- Closes the gear case of a robot's drive wheel, holds the free ends of its gear pins and keeps dust out. Needed: 200,000 a year.
- Datum: the wheel axle, in the plane of the case's open rim; x toward the motor, z outward, in mm.
- Rim: 25.6 wide, rounded about the axle, ending at x 56.8. Four posts for ST2.2 screws, 4.5 across, at x 10 and 42, y ±13.9.
- Three steel pins, 2 across, at x 14, 26 and 38, end at z 2.4.
- The acetal gears on them end at z -0.5, -5.8 and -9.1, in that order, and must not wander along their pins.
- The output gear ends at z -0.8. Its axle, 3.5 across, reaches z 1.8.
- With the wheel jammed, the teeth push the first pin across the row with 60 N, shared with the case.
- A wall stands at z 4. The case is moulded, so pin spacing varies slightly. Greased inside.

Gears rub on this cover's bosses, so I mould it in acetal, which slides well with grease. The plate is 1.8 mm thick and follows the case's rim, with lugs for four screws.

Each pin gets a blind hole, so grease stays in. The pins end 2.4 mm out, beyond the plate, so small bosses rise 1.6 mm on the outside and still clear the wall at 4. Inside, bosses reach to within 0.15 mm of the three gears on the pins and set their end play.

Three round holes would fight the shrinkage of two mouldings. Only the hole nearest the axle is round and locates the cover. The other two are slots, 0.6 mm longer along the row, and they still hold the pins across it, where the teeth push. Even if the cover took all 60 N, the 1.65 mm of full pin in the hole's straight land would bear 60 / (2 × 1.65) = 18 MPa.

The axle passes a 3.7 mm hole with 0.1 mm of air all round.

CAD program (FreeCAD, mm):

```python
"""Arm cover. Drawn half a turn about z from the brief's datum: the motor, pins and screws lie toward -x."""

import math

import FreeCAD as App
import Part
from FreeCAD import Vector

THIN = 1.8  # the plate
DRAFT = 0.6
LAND = 2  # how far a moulded seat or journal runs without draft
SIDES = (-1, 1)
SMALL_CLEAR = 2.5
SMALL_BOSS = 4.6
PINION, WHEEL_36 = (0.5, 12, 0.25), (0.5, 36, -0.25)
FINAL_PINION, FINAL_WHEEL = (0.7, 12, 0.25), (0.7, 28, -0.25)
STEP = 3.3
GEAR_L = 6.6
PIN_D = 2
PIN_BOSS = 4.4
PIN_FLOOR = 0.9
PIN_SLOT = 0.6  # how much longer than wide a cover's further pin holes are
ARM_PIN_L = 20
END_PLAY = 0.15
ARM_DEPTH = 18.5
ARM_HALF = 13
FIRST_LAYER = 2.8
FINAL_L = 8.6
ARM_SCREWS = [(x, s * 13.9) for x in (-42, -10) for s in SIDES]


def centres(pinion, wheel):
    return pinion[0] * (pinion[1] + wheel[1]) / 2


MESH = centres(PINION, WHEEL_36)
ARM_PINS = [-centres(FINAL_PINION, FINAL_WHEEL) - k * MESH for k in (2, 1, 0)]
ARM_MOTOR = ARM_PINS[0] - MESH


def drawn_in(r, z0, z1, angle):
    """The radius at z1 of a post that has radius r at z0."""
    return r - abs(z1 - z0) * math.tan(math.radians(angle))


def peg(d, z0, z1, at=(0, 0), angle=DRAFT, sweep=360):
    """A round post or core pin, d across at z0."""
    base, up, height = Vector(at[0], at[1], min(z0, z1)), Vector(0, 0, 1), abs(z1 - z0)
    if not angle:
        return Part.makeCylinder(d / 2, height, base, up, sweep)
    low, high = d / 2, drawn_in(d / 2, z0, z1, angle)
    if z1 < z0:
        low, high = high, low
    return Part.makeCone(low, high, height, base, up, sweep)


def holes(points, d, z0, z1):
    return [peg(d, z0, z1, p, 0) for p in points]


def seat(d, bottom, mouth, at=(0, 0), flare=DRAFT):
    """A bore that locates: a straight land at its bottom, and draft from there to its mouth."""
    land = bottom + (LAND if mouth > bottom else -LAND)
    return peg(d, bottom, land, at, 0).fuse(peg(d, land, mouth, at, -flare))


def rod(d, z0, z1, at=(0, 0)):
    return peg(d, z0, z1, at, 0)


def pill(length, width, z0, z1, at=(0, 0), angle=DRAFT):
    """A post with round ends, long in x, with its full size at z0."""
    half = (length - width) / 2
    r0, r1 = width / 2, drawn_in(width / 2, z0, z1, angle)
    section = Part.makePolygon([
        Vector(-half, -r0, z0),
        Vector(-half, r0, z0),
        Vector(-half, r1, z1),
        Vector(-half, -r1, z1),
        Vector(-half, -r0, z0),
    ])
    middle = Part.Face(section).extrude(Vector(2 * half, 0, 0))
    end = peg(width, z0, z1, (0, 0), angle, 180)
    left = end.rotated(Vector(0, 0, 0), Vector(0, 0, 1), 90).translated(Vector(-half, 0, 0))
    right = end.rotated(Vector(0, 0, 0), Vector(0, 0, 1), -90).translated(Vector(half, 0, 0))
    return middle.multiFuse([left, right]).removeSplitter().translated(Vector(at[0], at[1], 0))


def pin_sockets(points, mouth, pin_end):
    """Blind holes in a gear case's cover, for the free ends of its pins, which stand in a row along x. The first is round and locates the cover;
    the others are slots along the row, which take up the two mouldings' shrinkage and still bear the teeth's push across it."""
    d, bottom = PIN_D + 0.05, pin_end + END_PLAY
    land = bottom - LAND
    slots = [pill(d + PIN_SLOT, d, bottom, land, p, 0).fuse(pill(d + PIN_SLOT, d, land, mouth, p, -DRAFT)) for p in points[1:]]
    return [seat(d, bottom, mouth, points[0]), *slots]


def pin_bosses(points, z0, ends):
    """They hold those holes."""
    return [pill(PIN_BOSS + PIN_SLOT, PIN_BOSS, z0, z1, p) if k else peg(PIN_BOSS, z0, z1, p) for k, (p, z1) in enumerate(zip(points, ends))]


def arm_outline(inset):
    nose, half, r = ARM_MOTOR - 7 + inset, ARM_HALF - inset, 4 - inset
    k = r * (1 - math.sqrt(0.5))
    edges = [
        Part.LineSegment(Vector(0, half, 0), Vector(nose + r, half, 0)),
        Part.Arc(Vector(nose + r, half, 0), Vector(nose + k, half - k, 0), Vector(nose, half - r, 0)),
        Part.LineSegment(Vector(nose, half - r, 0), Vector(nose, -half + r, 0)),
        Part.Arc(Vector(nose, -half + r, 0), Vector(nose + k, -half + k, 0), Vector(nose + r, -half, 0)),
        Part.LineSegment(Vector(nose + r, -half, 0), Vector(0, -half, 0)),
        Part.Arc(Vector(0, -half, 0), Vector(half, 0, 0), Vector(0, half, 0)),
    ]
    return Part.Face(Part.Wire([e.toShape() for e in edges]))


def arm_layer(k):
    return FIRST_LAYER + k * STEP


pins, ends = [(x, 0) for x in ARM_PINS[::-1]], [arm_layer(2) + FINAL_L, arm_layer(1) + GEAR_L, arm_layer(0) + GEAR_L]
cover = arm_outline(0.2).extrude(Vector(0, 0, THIN))
cover = cover.multiFuse(holes(ARM_SCREWS, SMALL_BOSS + 0.6, 0, THIN)).removeSplitter()
cover = cover.multiFuse(pin_bosses(pins, 0, [z + END_PLAY - ARM_DEPTH for z in ends])).removeSplitter()
cover = cover.multiFuse([*pin_bosses(pins, THIN, [THIN + 1.6] * len(pins)), rod(7, arm_layer(3) + 5.3 - ARM_DEPTH, 0)]).removeSplitter()
for tool in [rod(3.7, -1, THIN), *pin_sockets(pins, -ARM_DEPTH, PIN_FLOOR + ARM_PIN_L - ARM_DEPTH), *holes(ARM_SCREWS, SMALL_CLEAR, 0, THIN)]:
    cover = cover.cut(tool)

result = cover.removeSplitter()
Part.show(result)
```
